Seal a motor's cable exit to IP65 where two round leads pass between a flat pad and a metal cap. Heights are from the pad; x and y from the middle of the cap's screws, y toward the leads' exit.

- The cap covers x = ±18 and y = -13.5 to 19, less its rear corners, which are cut off from (±18, -10) to (±8.5, -13.5). It stops 1.2 mm above the pad on 5.4 mm collars at (±14, ±6.5).
- Its tunnel is 19.6 wide at the bottom and 9 high, with sides leaning 3.5 degrees and 3 mm top corners. It opens to the front, where the cap slopes back from y = 19 at 2.2 mm up to y = 12.5 at 12.2 mm up, so the tunnel's roof ends at y = 13.8.
- Leads: 7.2 mm at x = 4.6 and 6.4 mm at x = -4.6, middles 5.4 mm up.
- A cord clamp 18 x 6 stands on the pad at y = 5.
- Behind it the stripped wires turn down through a window in the pad, 18.2 x 11.2 with 3.6 mm corners, centred at y = -4.5. It narrows downward by 4 degrees a side, through cast metal that is round underneath: 6 mm thick in the window's middle and 7.3 mm at its two ends in x. Four mains cores of 1.9 mm and eight signal pairs of 1.3 mm must stay apart and off the edge.

Oil mist, 0 to 40 °C air, warm housing. 20,000 a year.

Gasket, lead seal and grommet meet within 33 mm, and every joint between separate pieces could leak. I make them one moulding in NBR, which stands oil.

The gasket is 1.5 mm thick, so the cap's stop at 1.2 mm squeezes it by 20%. It has openings for the collars and the clamp.

At the front a block fills the tunnel, 0.1 mm oversize at the top and 0.03 mm at the sides. The leads' holes are 0.8 mm undersize: 6.4 and 5.6 mm. Two beads run over the block and stand 0.6 mm out of it. They meet the tunnel first and seal in two lines.

A sleeve reaches 8 mm down through the window. A 7 mm sleeve would cover the metal edge in the middle, but at the two ends, where the metal is 7.3 mm thick, it would stop 0.3 mm short and leave the lower edge bare beside the wires. At 8 mm the sleeve passes the edge all round, by 0.7 mm at the ends. It is split by a 1.6 mm web into two ducts of 6.9 x 8.4 mm, one for mains and one for signals. The mould closes at top and bottom, and one slide with two pins forms the lead holes.

The part in build123d (millimetres):

```python
"""Cap seal. The gasket under the cap, with the beaded block that seals round the two leads, and two ducts for the wires' way down."""

import math
from build123d import *

FLANGE_T = 8
HOUSING_L = 125
SHIELD_T = 8
HOUSING_Z = FLANGE_T
SHIELD_Z = HOUSING_Z + HOUSING_L
COVER_Z = SHIELD_Z + SHIELD_T
DRAFT_IN = 3
CAST_R = 1
PAD_Y = 39
WINDOW_W, WINDOW_L, WINDOW_R = 18, 11, 3.5
CAP_Z = COVER_Z + 27
CAP_W = 36
CAP_TOP_W = 17
CAP_H = 11
CAP_FRONT = 19
CAP_FRONT_TOP = 12.5
CAP_REAR = 13.5
CAP_REAR_TOP = 10
CAP_SCREW_X = 28
CAP_SCREW_Y = 13
TUNNEL_W, TUNNEL_H, TUNNEL_REAR, TUNNEL_R = 19.6, 9, 11, 3
CAP_SEAL_T, CAP_SQUEEZE, GRIP_REAR = 1.5, 0.3, 8.5  # the gasket is squeezed by 20%
CAP_LIFT, CAP_COLLAR_D = CAP_SEAL_T - CAP_SQUEEZE, 5.4  # collars round the screws stop the cap on the cover
LEAD_GRIP, BLOCK_GRIP, BLOCK_BACK = 0.8, 0.1, 0.3  # the seal's block round the leads is squeezed by 14% of its section
BEAD_Y, BEAD_D, BEAD_H = (9.6, 12), 1.4, 0.6  # two beads over the block, 0.7 tight in the cap
GROMMET_WALL, GROMMET_L, GROMMET_WEB = 1.3, 8, 1.6  # lines the cover's window, which is up to 7.3 deep, with one duct for mains and one for signals
SADDLE_Y = 5
SADDLE_SIZE = (18, 6, 4)
SADDLE_PLAY = 0.2
LEAD_X, LEAD_Y = 4.6, 44.4
POWER_D = 7.2
SIGNAL_D = 6.4


def lean(depth, angle):
    return depth * math.tan(math.radians(angle))


def outline(points, plane=Plane.XY):
    """A face through the corners (x, y) or (x, y, corner radius)."""
    with BuildSketch(plane) as face:
        with BuildLine():
            Polyline(*[p[:2] for p in points], close=True)
        make_face()
        for radius in sorted({p[2] for p in points if len(p) > 2}):
            corners = [Vector(p[:2]) for p in points if p[2:] == (radius,)]
            fillet([v for v in face.vertices() if any((Vector(v) - c).length < 1e-4 for c in corners)], radius)
    return face.sketch


CAP_SCREWS = [(i * CAP_SCREW_X / 2, j * CAP_SCREW_Y / 2) for i, j in ((1, 1), (-1, 1), (-1, -1), (1, -1))]
LEADS = ((LEAD_X, POWER_D), (-LEAD_X, SIGNAL_D))
WINDOW_Z = CAP_Z - COVER_Z + TUNNEL_REAR - 1 - WINDOW_L / 2
CAP_PLAN = [(CAP_W / 2, CAP_FRONT, CAST_R), (-CAP_W / 2, CAP_FRONT, CAST_R), (-CAP_W / 2, -CAP_REAR_TOP), (-CAP_TOP_W / 2, -CAP_REAR), (CAP_TOP_W / 2, -CAP_REAR), (CAP_W / 2, -CAP_REAR_TOP)]
CAP_NOSE_H, TUNNEL_DRAFT = 1, DRAFT_IN + 0.5


def cap_tunnel(height, grow=0.0):
    with BuildPart() as tunnel:
        with BuildSketch():
            with Locations((0, -TUNNEL_REAR)):
                RectangleRounded(TUNNEL_W + 2 * grow, 2 * CAP_FRONT, TUNNEL_R + 1, align=(Align.CENTER, Align.MIN))
        extrude(amount=height, taper=TUNNEL_DRAFT)
        fillet(tunnel.edges().group_by(Axis.Z)[-1], TUNNEL_R)
    return tunnel.part


def lead_ways(height, grow=0.0):
    """Both leads' sections, with their middles at that height."""
    with BuildSketch(Plane.XZ) as ways:
        for x, d in LEADS:
            with Locations((x, height)):
                Circle(d / 2 + grow)
    return ways.sketch


top, window = CAP_LIFT + TUNNEL_H + BLOCK_GRIP, (0, CAP_Z - COVER_Z - WINDOW_Z)
block, duct, sunk = cap_tunnel(top, BLOCK_GRIP), (WINDOW_W - GROMMET_WEB) / 2 - GROMMET_WALL, BEAD_D / 2 - BEAD_H
arch = [(TUNNEL_W / 2 + BLOCK_GRIP - sunk - lean(z, TUNNEL_DRAFT), z) for z in (CAP_SEAL_T / 2, top - sunk)]
nose = [(CAP_FRONT - BLOCK_BACK, 0), (CAP_FRONT - BLOCK_BACK, CAP_LIFT + CAP_NOSE_H), (CAP_FRONT_TOP - BLOCK_BACK, CAP_LIFT + CAP_H)]
with BuildPart() as seal:
    add(block)
    extrude(outline([*nose, (GRIP_REAR, CAP_LIFT + CAP_H), (GRIP_REAR, 0)], Plane.YZ), CAP_W, both=True, mode=Mode.INTERSECT)
    for y in BEAD_Y:
        with BuildLine() as bead:
            FilletPolyline(*[(x, y, z) for x, z in arch], *[(-x, y, z) for x, z in reversed(arch)], radius=TUNNEL_R - sunk)
        with BuildSketch(Plane(bead.line @ 0, z_dir=bead.line % 0)):
            Circle(BEAD_D / 2)
        sweep(path=bead.line)
    with BuildSketch():
        add(outline(CAP_PLAN))
        with Locations(*CAP_SCREWS):
            Circle(CAP_COLLAR_D / 2 + 0.1, mode=Mode.SUBTRACT)
        with Locations((0, SADDLE_Y)):
            RectangleRounded(SADDLE_SIZE[0] + 2 * SADDLE_PLAY, SADDLE_SIZE[1] + 2 * SADDLE_PLAY, 0.5, mode=Mode.SUBTRACT)
    extrude(amount=CAP_SEAL_T, dir=(0, 0, 1))
    with BuildSketch():
        with Locations(window):
            RectangleRounded(WINDOW_W, WINDOW_L, WINDOW_R)
    extrude(amount=-GROMMET_L, taper=DRAFT_IN + 1)
    with BuildSketch(Plane.XY.offset(-GROMMET_L)):
        with Locations(window):
            with GridLocations(duct + GROMMET_WEB, 0, 2, 1):
                RectangleRounded(duct, WINDOW_L - 2 * GROMMET_WALL, WINDOW_R - GROMMET_WALL)
    extrude(amount=GROMMET_L + CAP_SEAL_T, mode=Mode.SUBTRACT)
    extrude(lead_ways(LEAD_Y - PAD_Y, -LEAD_GRIP / 2), -CAP_FRONT - 1, mode=Mode.SUBTRACT)

result = seal.part
```
